- Swinging arm that carries a staple-folding hook; a link pushes it. Two work as a pair, left and right, on one bearing.
- Datum: the bearing's axis, and the mid-plane between the two arms. Angles run outward from straight up, at rest.
- Bearing: 16.95 mm across. Thrust faces 4.33 mm either side of the mid-plane, shared by both arms.
- Link: 3 mm thick, on the mid-plane, with an 11 mm wide round end. Its 5 mm pin sits at radius 32, 23 degrees.
- Hook and its spacer: against a face 4.3 mm from the mid-plane, with 4 mm dowels at radius 37.5, 37 and 61 degrees, and an M5 screw at 49 degrees.
- Link push up to 800 N; about 20 N·m about the bearing.
- Swing about 50 degrees, greased, a few hundred times a shift.
- 8,000 a year.

Left and right arms can be the same piece if it works turned over, and that decides the shape. The head is the full 8.6 mm thick, so a hook can sit on either face. The hub fills only one half, 4.285 mm, so two hubs lie face to face between the thrust faces with 0.09 mm of play in all.

The hub is 26 mm across. This broad face keeps the hook from leaning out of the staple's plane.

A fork 3.2 mm wide takes the link on the mid-plane, so its pin is held on both sides, whichever way up the arm lies. The push still twists the arm: the hub's middle is 2.16 mm to one side, which makes 1.7 N·m at 800 N, and the hook's load comes from beyond the head's face. The hub's broad faces take this twist. The link pin and the dowels are pressed into reamed holes. The dowels carry the hook's turning load, and the screw only clamps.

Hub, thin arm, thick head and fork would be slow to mill from solid. I use metal injection moulding in 42CrMo4, with one side core for the fork. The bore and the three hook holes are cored small and opened afterwards, and the faces are ground.

The model, in FreeCAD:

```python
"""Hook holder."""

from math import cos, radians, sin, sqrt, tan
import FreeCAD as App
import Part
from FreeCAD import Vector

DRAFT = 0.7
PRESS = -0.02
PIN_D = 5
DOWEL_D = 4
HOLDER_T = 8.6
LINK_T = 3
HUB_D = 26
HUB_PLAY = 0.03
BUSH_D = 17
CRANK_R = 32
CRANK_ANGLE = 23
SHANK_R, SHANK_W, SHANK_ANGLES = 37.5, 10, (37, 49, 61)
SLOT = LINK_T + 0.2
UP = Vector(0, 0, 1)


def polar(r, angle):
    return Vector(r * sin(radians(angle)), r * cos(radians(angle)), 0)


def arc_middle(start, end, centre):
    """Middle of the shorter arc from start to end."""
    return centre + (start + end - centre * 2).normalize() * (start - centre).Length


def arc_corner(arc, corner, along, r, side):
    """Start, middle and end of the rounding between a line from the corner and the arc; side 1 has the solid left of the line."""
    centre, arc_r = arc.Center, arc.Radius
    d = (along - corner).normalize()
    inward = Vector(0, 0, side).cross(d) * r
    w = corner + inward - centre
    s = -w.dot(d) - sqrt(w.dot(d) ** 2 - w.dot(w) + (arc_r - r) ** 2)
    on_line = corner + d * s
    c = on_line + inward
    on_arc = centre + (c - centre).normalize() * arc_r
    return on_line, arc_middle(on_line, on_arc, c), on_arc


def line_corner(before, corner, after, r):
    """Start, middle and end of the rounding between two lines that meet in the corner."""
    a, b = (before - corner).normalize(), (after - corner).normalize()
    half = a.getAngle(b) / 2
    start, end = corner + a * (r / tan(half)), corner + b * (r / tan(half))
    centre = corner + (a + b).normalize() * (r / sin(half))
    return start, arc_middle(start, end, centre), end


def make_arc(start, middle, end):
    return Part.Arc(start, middle, end).toShape()


def drafted(edges, height):
    """Solid that narrows upwards from a counterclockwise outline of tangent lines and arcs."""
    inset = height * tan(radians(DRAFT))
    top = []
    for edge in edges:
        first, last = edge.ParameterRange
        start, middle, end = [
            edge.valueAt(t) + UP.cross(edge.tangentAt(t)) * inset + UP * height
            for t in (first, (first + last) / 2, last)
        ]
        if isinstance(edge.Curve, Part.Line):
            top.append(Part.makeLine(start, end))
        else:
            top.append(make_arc(start, middle, end))
    return Part.makeLoft([Part.Wire(edges), Part.Wire(top)], True, True)


SHANK_HOLES = [polar(SHANK_R, angle) for angle in SHANK_ANGLES]
CRANK, HUB_TOP = polar(CRANK_R, CRANK_ANGLE), -HUB_PLAY / 2


def holder_fork(reach=12):
    points = [(-14, -12.2), (1.5, -6.2), (6, -6.2), (6, reach), (-14, reach)]
    corners = [CRANK + Vector(x, y, -SLOT / 2) for x, y in points]
    return Part.Face(Part.makePolygon(corners + corners[:1])).extrude(UP * SLOT)


def holder_arm():
    """The hub with its arm, the corners between them rounded."""
    hub_r, arm_r, arm_length, fillet_r = HUB_D / 2, 7, 33, 4
    # Ends of the fillets on the arm's flanks and on the hub
    neck = sqrt((hub_r + fillet_r) ** 2 - (arm_r + fillet_r) ** 2)
    ratio = hub_r / (hub_r + fillet_r)
    u, v = neck * ratio, (arm_r + fillet_r) * ratio
    tip_right, tip_left = Vector(arm_length, -arm_r, 0), Vector(arm_length, arm_r, 0)
    neck_right, neck_left = Vector(neck, -arm_r, 0), Vector(neck, arm_r, 0)
    hub_right, hub_left = Vector(u, -v, 0), Vector(u, v, 0)
    centre_right, centre_left = Vector(neck, -arm_r - fillet_r, 0), Vector(neck, arm_r + fillet_r, 0)
    edges = [
        make_arc(tip_right, Vector(arm_length + arm_r, 0, 0), tip_left),
        Part.makeLine(tip_left, neck_left),
        make_arc(neck_left, arc_middle(neck_left, hub_left, centre_left), hub_left),
        make_arc(hub_left, Vector(-hub_r, 0, 0), hub_right),
        make_arc(hub_right, arc_middle(hub_right, neck_right, centre_right), neck_right),
        Part.makeLine(neck_right, tip_right),
    ]
    arm = drafted(edges, HOLDER_T / 2 - 0.3)
    arm.Placement = App.Placement(Vector(0, 0, -HOLDER_T / 2), App.Rotation(UP, 90 - 44))
    return arm


def holder_head():
    (first, middle, last), outer = SHANK_ANGLES, SHANK_R + SHANK_W / 2
    start, crest, end = polar(outer, last + 7.5), polar(outer, middle), polar(outer + 0.3, first - 3)
    corners = [
        (polar(38.5, 11), 5),
        (polar(26, 9), 4),
        (polar(25.5, 33), 3),
        (polar(32, 47), 6),
        (polar(32.3, last + 8.5), 4),
    ]
    points = [point for point, _ in corners]

    # The outer arc and its rounded ends
    arc = make_arc(start, crest, end).Curve
    start_line, start_middle, start_arc = arc_corner(arc, start, points[-1], 4, -1)
    end_line, end_middle, end_arc = arc_corner(arc, end, points[0], 10, 1)
    edges = [
        make_arc(start_line, start_middle, start_arc),
        make_arc(start_arc, crest, end_arc),
        make_arc(end_arc, end_middle, end_line),
    ]

    outline = [end_line, *points, start_line]
    position = end_line
    for before, (corner, r), after in zip(outline, corners, outline[2:]):
        rounding = line_corner(before, corner, after, r)
        edges += [Part.makeLine(position, rounding[0]), make_arc(*rounding)]
        position = rounding[2]
    edges.append(Part.makeLine(position, start_line))

    head = drafted(edges, HOLDER_T)
    head.translate(Vector(0, 0, -HOLDER_T / 2))
    return head


def holder_blank():
    """The two arms' broad hubs run face to face between the thrust faces, which keeps the hooks in the staple's plane."""
    hub_r, hub_t = (HUB_D - 0.4) / 2, HOLDER_T / 2 + HUB_TOP
    hub = Part.makeCone(hub_r, hub_r - hub_t * tan(radians(DRAFT)), hub_t, Vector(0, 0, -HOLDER_T / 2))
    return holder_arm().fuse(hub).fuse(holder_head()).cut(holder_fork())


def hole(point, d):
    return Part.makeCylinder(d / 2, HOLDER_T, point - UP * (HOLDER_T / 2))


result = holder_blank()
for tool in (
    hole(Vector(0, 0, 0), BUSH_D),
    hole(CRANK, PIN_D + PRESS),
    *[hole(point, DOWEL_D + PRESS) for point in SHANK_HOLES[::2]],
    hole(SHANK_HOLES[1], 5),
):
    result = result.cut(tool)
result = result.removeSplitter()
Part.show(result)
```
